Five a year are needed of the vertical pivot on which a forearm rest swivels. The rest's foot is a 4 mm sheet with an 8 mm hole, and it must turn together with the pivot. Below it is a post head, 16 mm thick, with a flanged bush of 8 mm bore pressed in from each side; the flanges add 1 mm at top and bottom. The sheet's thickness varies, so allow 0.5 mm of end play. A moving cuff sweeps to within 4.3 mm of the sheet's upper face, and the post's tube ends 23 mm below the sheet's underside. The forearm can push sideways with 100 N, 67 mm above that underside. Dry, dusty indoor use.

It goes in from above: a head on the sheet, a press fit in it, a running fit in the bushes and a clip underneath.

The head is 13 mm across and only 2 mm high, which leaves the sweeping cuff 2.3 mm. For the first 4 mm the shank is 8.04 mm and grips the sheet, so the turning happens in the bushes. Below that it is 7.95 mm and runs free. The clip groove starts 22.5 mm under the head: 4 + 16 + 2 mm of parts and 0.5 mm of play. The pin ends 21.3 mm below the sheet's underside, clear of the tube.

The sideways push bends it at the top bush with 100 N × 67 mm = 6.7 N m, or 133 MPa on 8 mm. Cold-drawn stainless 303 takes that, turns cleanly and does not rust in the bushes.

CAD program (CadQuery, mm):

```python
"""Pin. Z points up; z = 0 is the underside of the head, on the sheet's upper face, 4 above the sheet's underside."""

import cadquery as cq

CLIPS = {7: (14, 0.9), 8: (16, 1)}  # DIN 6799, by the groove: outside and thickness
PIN_D = 8
BUSH_FLANGE = 1
PIN_RUN = PIN_D - 0.05
PIN_PRESS = PIN_D + 0.04
REST_POST_HEAD = 16
ANGLE_T = 4
SWIVEL_GRIP = ANGLE_T + REST_POST_HEAD + 2 * BUSH_FLANGE + 0.5  # the swivel's play allows for the rolled sheet of the angle


def turned(*points):
    """Revolves (diameter, z) points about Z."""
    return cq.Workplane("XZ").polyline([(d / 2, z) for d, z in points]).close().revolve(360, (0, 0), (0, 1))


PIN_HEAD = 2
diameter = PIN_D
seat = ANGLE_T

root, grip = 7, SWIVEL_GRIP  # the diameter of its groove and the length up to it
run, press, groove = diameter - PIN_D + PIN_RUN, diameter - PIN_D + PIN_PRESS, -grip - CLIPS[root][1] - 0.05
end, head = groove - 1.8, diameter + 5

result = turned((0, end), (diameter - 1, end), (run, end + 0.5), (run, groove), (root, groove), (root, -grip), (run, -grip), (run, -seat), (press, -seat + 0.3),
                (press, 0), (head, 0), (head, PIN_HEAD - 1), (head - 2, PIN_HEAD), (0, PIN_HEAD))
```
